- One of three blades on a drone's lifting rotor that turns clockwise, seen from above. Each swings on a vertical pivot, so that it can be gathered for transport.
- Pivot axis: 41 mm from the rotor shaft. The blade holds a bronze bush, 14 mm outside and 8 mm long, which turns on an 8 mm journal.
- Friction washers, 20 mm across, bear above and below, 8 mm apart.
- Rotor lift: 97 N in hover, 179 N at 4,450 rpm, for at most 6.4 N m.
- The next rotor's shaft is 1,061 mm away: keep tips within 450 mm of the shaft.
- Pesticide drift, rain, grit.
- 3,600 a year; the three on a rotor must balance.

Pull, not lift, sizes the root. A blade of about 62 g, centred some 170 mm from the shaft, pulls 0.062 x 0.17 x 466² = 2.3 kN at full speed. The eye is 26 mm across and 8 mm thick round the bush. That gives 20 MPa on the bore and 24 MPa in the cheeks, which glass-filled nylon carries.

Moulding repeats the twisted shape cheaply and takes the bush as an insert. Blades can then be weighed and matched in threes.

The tip is 344 mm from the pivot, so the rotor is 770 mm across. The chord is widest, 65 mm, at 95 mm out, where the pitch is about 18 degrees; it falls to about 7 near the tip, where the air comes faster. Thickness drops from 5.4 to 1.5 mm, which keeps mass inboard. The trailing edge is 0.6 mm thick, so that the mould fills it. Behind the cheeks the eye thins to 5.8 mm to meet the blade.

CAD program (build123d, mm):

```python
"""Blade clockwise."""

import functools
import math
from build123d import *

ROOT_T = 8
ROOT_R = 13
EYE_D = 14  # a bronze bush, moulded in, spreads the blade's pull of 2.3 kN: 20 MPa on the bore and 24 on the cheeks
ROOT_TAPER, SHANK_T = (2, 8), 5.8  # behind the cheeks the eye thins down to the blade
BLADE_ROWS = [(5, 11, -11, -1.4, -1.4, 5.4), (22, 12, -13, -1, -2, 5.4), (44, 15, -19, 3.5, -4.5, 5.3), (68, 21, -31, 7.6, -9.4, 4.7),
              (95, 24, -38, 9.1, -10.9, 4.4), (130, 24, -36, 8.6, -8, 4.1), (175, 22, -29, 7, -4.6, 3.7), (225, 19, -24, 5.6, -2.4, 3.2),
              (270, 16, -20, 4.2, -1.5, 2.8), (305, 14, -17, 3.1, -1.3, 2.4), (330, 9, -15, 2, -1.1, 2), (344, -2, -13, 0.7, -0.6, 1.5)]
AEROFOIL = [(0.03, 0.3, 0.16), (0.12, 0.57, 0.23), (0.3, 0.77, 0.23), (0.55, 0.68, 0.16), (0.8, 0.42, 0.08)]
TRAILING_EDGE = 0.6
BASE = (Align.CENTER, Align.CENTER, Align.MIN)
UP = (0, 0, 1)


def tan(degrees):
    return math.tan(math.radians(degrees))


def outline(points, plane=Plane.XY):
    """A face through corners (x, y), or (x, y, radius) where they are rounded."""
    with BuildSketch(plane) as face:
        Polygon(*(p[:2] for p in points), align=None)
        for x, y, *radius in points:
            if radius:
                fillet(face.vertices().sort_by_distance((x, y, 0))[0], radius[0])
    return face.sketch


def turned(profile, mode=Mode.ADD):
    """Revolves corners (r, z) about z."""
    revolve(outline(profile, Plane.XZ), Axis.Z, mode=mode)


def peg(at, along, d, length, draft=0, mode=Mode.ADD):
    """A round boss from a point; draft narrows it toward its end."""
    with Locations(Plane(at, z_dir=along)):
        if draft:
            Cone(d / 2, d / 2 - length * tan(draft), length, align=BASE, mode=mode)
        else:
            Cylinder(d / 2, length, align=BASE, mode=mode)


def hole(at, along, d, depth, draft=0):
    peg(at, along, d, depth, draft, Mode.SUBTRACT)


def aerofoil(x, lead_y, trail_y, lead_z, trail_z, thickness):
    def point(along, lift):
        return lead_y + (trail_y - lead_y) * along, lead_z + (trail_z - lead_z) * along + lift

    steps = [0, *(math.sqrt(row[0]) for row in AEROFOIL), 1]
    upper = [point(0, 0), *(point(u, above * thickness) for u, above, _ in AEROFOIL), point(1, TRAILING_EDGE / 2)]
    lower = [point(0, 0), *(point(u, -below * thickness - u * TRAILING_EDGE / 2) for u, _, below in AEROFOIL), point(1, -TRAILING_EDGE / 2)]
    with BuildSketch(Plane.YZ.offset(x)) as section:
        with BuildLine():
            for side in (upper, lower):
                add(Edge.make_spline([Vector(p) for p in side], parameters=steps))
            Line(upper[-1], lower[-1])
        make_face()
    return section.sketch


@functools.cache
def make_blade_anticlockwise():
    # Blades are weighed after moulding, and fitted in threes that match within 0.1 g
    with BuildPart() as blade:
        turned([(0, -ROOT_T / 2), (ROOT_R - 0.2, -ROOT_T / 2), (ROOT_R, BLADE_ROWS[0][3]), (ROOT_R - 0.2, ROOT_T / 2), (0, ROOT_T / 2)])
        for side in (1, -1):
            taper = [(ROOT_TAPER[0], ROOT_T / 2), (ROOT_TAPER[1], SHANK_T / 2), (ROOT_R + 1, SHANK_T / 2), (ROOT_R + 1, ROOT_T / 2)]
            extrude(outline([(x, side * z) for x, z in taper], Plane.XZ), ROOT_R + 1, both=True, mode=Mode.SUBTRACT)
        loft([aerofoil(*row) for row in BLADE_ROWS])
        hole((0, 0, -ROOT_T), UP, EYE_D, 2 * ROOT_T)
    return blade.part


with BuildPart() as blade:
    add(mirror(make_blade_anticlockwise(), Plane.XZ, mode=Mode.PRIVATE))

result = blade.part
```
